The steel base of a hydro generating set is a flat box. Four posts support its deck near the long edges, under the generator.

- Each post fills the 160 mm between the sole plate and the deck.
- Two posts stand round M30 foundation anchors, which pass through 33 mm holes in both plates. The other two stand round M20 levelling screws, which are threaded in the deck and press on the foundation.
- The post's axis is 55 mm from the edges of both plates and 167 mm from the nearest long web.
- A short circuit in the generator twists the base with an estimated 40 kN m. Assume that one pair of anchors, 780 mm apart, takes all of it: 51 kN on a post.
- When a levelling screw lifts the deck, the sole must follow.
- Damp machine house, up to 40 °C.
- 120 a year.

The post has to carry an anchor's clamping force past a hollow box, and leave the middle free for the anchor or screw. A round tube does both, so I saw it from stock 76.1 mm tube with an 8 mm wall. It needs no other machining.

The section is π/4 × (76.1² − 60.1²) = 1,710 mm². At 51 kN that gives 30 MPa, which is low for S235. This steel also welds readily to the sole and the deck. The welds make the sole follow when a levelling screw lifts the deck.

The 60.1 mm bore surrounds the 33 mm anchor holes with 13.5 mm to spare all round, so the post needn't be placed exactly. Outside, 17 mm of plate remains to the edge, which leaves room for a weld all round. The length is 160 mm, square at both ends. The post is painted with the base.

CAD program (build123d, mm):

```python
"""Base post."""

from build123d import *

SOLE_T = 10
DECK_Z = 190
DECK_T = 20
POST_D = 76.1
POST_WALL = 8
WEB_H = DECK_Z - DECK_T - SOLE_T


def rectangle(x0, x1, y0, y1, r=0):
    return [(x0, y0, r), (x1, y0, r), (x1, y1, r), (x0, y1, r)]


def outline(corners):
    """A sketch through corners (x, y) or (x, y, radius)."""
    with BuildSketch(mode=Mode.PRIVATE) as sketch:
        Polygon(*(corner[:2] for corner in corners), align=None)
        for x, y, r in (corner for corner in corners if corner[2:] and corner[2]):
            fillet(sketch.vertices().sort_by_distance((x, y, 0))[0], r)
    return sketch.sketch


def turned(profile, mode=Mode.ADD):
    return revolve(Plane.XZ * outline(profile), Axis.Z, mode=mode)


r0 = POST_D / 2 - POST_WALL
r1 = POST_D / 2
z0 = 0
z1 = WEB_H

with BuildPart() as part:
    turned(rectangle(r0, r1, z0, z1))

result = part.part
```
